- Outer half of a magnetic coupling, on a 2,900 rpm motor. It drives a vacuum pump through a closed can.
- Datum: the motor shaft's shoulder; lengths run toward the pump.
- Shaft Ø28 × 60, with a key 8 × 7 × 40 centred at 30 mm.
- Twelve magnets, 25.5 × 4.5 × 60 mm, flat-backed, lie from 84 to 144 mm with their faces at R49.5. They are bonded, and their field must close behind them.
- The can, Ø96, ends at 69 mm. It is brittle: the magnets must never touch it.
- A fixed bronze collar, Ø125.6 inside, surrounds the cup from 60 to 151 mm and must catch it first.
- The magnets draw the cup toward the pump with about 300 N during fitting.
- Switch-on, estimated: the motor's 25 N m swings up to 73. Its rotor has 0.007 kg m², the pump 0.111. The coupling slips at 63 N m when hot, and must not.
- Room air, 5 to 40 °C.
- 300 a year.

Slipping at switch-on decides the shape. The more inertia sits on the motor's side, the less torque crosses the magnets, so the floor is 45 mm thick. It adds ½ × 7,850 × π × 0.062⁴ × 0.045 = 0.008 of that side's 0.024 kg m², and the coupling then sees 73 × 0.111 / 0.135 = 60 N m. With a 10 mm floor it would see 63, the hot limit. Hot starts must prove this.

I turn the cup from S355 bar, which carries the field well, and blacken it. Twelve milled flats, 108 mm across, seat the magnets against a step, with 8 mm of steel behind the middle of each.

At Ø124 the cup meets the collar after 0.8 mm, while the magnets are still 0.7 mm off the can. Its floor clears the can's end by 4 mm.

A set screw on the key holds the cup against the magnets' pull. It is reached through a Ø12 hole in the floor's rim, and a second hole opposite keeps the balance. The cup is balanced with its magnets in.

The part in OpenSCAD (millimetres):

```openscad
// Magnet cup. Its hub bears on the motor shaft's shoulder, which lies at z = 168 here; z runs toward the motor.

$fn = 192;
eps = 0.01;

BREAK = 0.5;
LEAD_IN = 1;
BEVEL = 2;
SHOULDER_R = 2;  // in turned corners
KEY_W = 8;
KEYWAY = 3.3;
KEYWAY_R = 0.5;
POLES = 12;  // they stay in step through a start direct on line
MAGNET_L = 60;
MAGNET_AT = 24;
CUP_FLATS = 108;
CUP_CORNER = 6;
CHEEK = 4;
CUP_D = 124;
CUP_FLOOR = 103;
CUP_HUB_D = 52;
CUP_BORE = 103;
CUP_FLOOR_T = 45;  // its inertia evens out the motor's torque at switch-on
CUP_WELL_D = 12;  // one leads to the set screw, and one opposite keeps the balance
CUP_WELL_L = (CUP_D - CUP_HUB_D) / 2;
LANTERN_L = 168;
MOTOR_SHAFT_D = 28;
MOTOR_SHAFT_L = 60;

// Points of an arc about a centre, from one angle to another.
function arc(centre, radius, from, to, steps = 24) =
    [for (i = [0 : steps])
        let (t = from + (to - from) * i / steps)
        centre + radius * [cos(t), sin(t)]];

// A bore from z0 to z1 with a chamfer at each end.
module chamfered_bore(d, z0, z1, edge) {
    rotate_extrude()
        polygon([
            [0, z0 - eps],
            [d / 2 + edge + eps, z0 - eps],
            [d / 2, z0 + edge],
            [d / 2, z1 - edge],
            [d / 2 + edge + eps, z1 + eps],
            [0, z1 + eps]
        ]);
}

// A drilled hole down from the origin, ending in the drill's point.
module blind_hole(d, depth) {
    rotate_extrude()
        polygon([[0, eps], [d / 2, eps], [d / 2, -depth], [0, -depth - 0.3 * d]]);
}

// A hub's bore with lead-ins and a DIN 6885 keyway on its +Y side.
module keyed_bore(d, z0, z1) {
    chamfered_bore(d, z0, z1, BREAK);
    translate([0, 0, z0 - eps])
        linear_extrude(z1 - z0 + 2 * eps)
            offset(r = KEYWAY_R) offset(delta = -KEYWAY_R)
                translate([-KEY_W / 2, 0])
                    square([KEY_W, d / 2 + KEYWAY]);
}

MAGNET_END = MAGNET_AT + MAGNET_L;
CUP_KEY_AT = LANTERN_L - MOTOR_SHAFT_L / 2;

a = CUP_BORE / 2;
r = CUP_D / 2;
hub = CUP_HUB_D / 2;
mouth = MAGNET_AT - CHEEK;
back = CUP_FLOOR + CUP_FLOOR_T;

module body() {
    rotate_extrude()
        polygon(concat(
            [[0, CUP_FLOOR]],
            arc([a - SHOULDER_R, CUP_FLOOR - SHOULDER_R], SHOULDER_R, 90, 0),
            [
                [a, mouth],
                [r - LEAD_IN, mouth], [r, mouth + LEAD_IN],
                [r, back - BEVEL], [r - BEVEL, back]
            ],
            arc([hub + 2 * SHOULDER_R, back + 2 * SHOULDER_R], 2 * SHOULDER_R, 270, 180),
            [
                [hub, LANTERN_L - LEAD_IN], [hub - LEAD_IN, LANTERN_L],
                [0, LANTERN_L]
            ]
        ));
}

module seats() {
    translate([0, 0, mouth - eps])
        linear_extrude(MAGNET_END - mouth + eps)
            offset(r = CUP_CORNER) offset(delta = -CUP_CORNER)
                rotate(180 / POLES)
                    circle(r = CUP_FLATS / 2 / cos(180 / POLES), $fn = POLES);
}

difference() {
    body();
    seats();
    keyed_bore(MOTOR_SHAFT_D, CUP_FLOOR, LANTERN_L);

    // wells
    for (side = [1, -1])
        translate([0, side * CUP_D / 2, CUP_KEY_AT])
            rotate([-90 * side, 0, 0])
                blind_hole(CUP_WELL_D, CUP_WELL_L);

    // set screw
    translate([0, 0, CUP_KEY_AT])
        rotate([-90, 0, 0])
            cylinder(d = 8, h = hub);
}
```
